- Carries the magnet by which switches outside an electric cylinder find its piston.
- Sits on the steel piston's nose: 72.09 to 72.12 mm in diameter, 18.5 long from the front face (datum), ending at a shoulder of 84.
- Magnet: split flexible ring 84 x 78 x 4.8, magnetised along the axis, as near the front as practical.
- Guide ring: split, 82 inside, 85.1 outside, 9.7 wide; it sits against the shoulder.
- Runs in an aluminium bore of 85.5, which only the guide ring may touch.
- If the piston overruns, a fixed rim, 73 to 86 in diameter, meets this part and not the nose.
- The nose may reach 80 °C.
- 2,000 wanted each year.

Steel under and beside the magnet would short its field before it reached the switches. The holder is therefore aluminium, 6061-T6, with 3 mm of it under the magnet. It is a ring turned from tube in one chucking and parted off.

The bore is drawn at 72 and turned to between 71.97 and 72.00, which gives 0.09 to 0.15 mm of press on the nose. Heated by 60 °C, aluminium outgrows the steel by 11e-6 × 72 × 60 = 0.05 mm, so the ring stays tight.

The outside is 84, clear of the 85.5 bore. The magnet's groove runs from 2 to 7 mm with its root at 78. The guide ring's seat, 82 across, starts at 8.5 and is open at the rear, where the piston's shoulder closes it. The front face lies 0.5 mm behind the nose's face. The nose fits inside the fixed rim, so the holder still lands first.

The model, in CadQuery:

```python
"""Magnet holder. Aluminium keeps the steel away from the magnet's poles: 6 mT reach the switches outside the cylinder, which need 3."""

import cadquery as cq

LEAD_IN = 0.5
CARRIER_D = 84
NOSE_D = 72
NOSE_L = 18.5
HOLDER_FROM = 0.5
GUIDE_ROOT = 82
GUIDE_GROOVE = 10
GUIDES = (NOSE_L - GUIDE_GROOVE, 71)  # the first lies on the holder
MAGNET_ROOT, MAGNET_W, MAGNET_FROM = 78, 5, 2


def groove(d, root, start, width):
    """The corners of a groove in a turned outline."""
    return [(d, start), (root, start), (root, start + width), (d, start + width)]


# corners (diameter, z)
HOLDER_OUTSIDE = [(CARRIER_D, HOLDER_FROM), *groove(CARRIER_D, MAGNET_ROOT, MAGNET_FROM, MAGNET_W), (CARRIER_D, GUIDES[0]), (GUIDE_ROOT, GUIDES[0]), (GUIDE_ROOT, NOSE_L)]
HOLDER_INSIDE = [(NOSE_D, HOLDER_FROM), (NOSE_D, NOSE_L - LEAD_IN), (NOSE_D + 2 * LEAD_IN, NOSE_L)]

holder = (
    cq.Workplane("XZ")
    .polyline([(d / 2, z) for d, z in HOLDER_OUTSIDE + HOLDER_INSIDE[::-1]])
    .close()
    .revolve(360, (0, 0, 0), (0, 1, 0))
)

result = holder
```
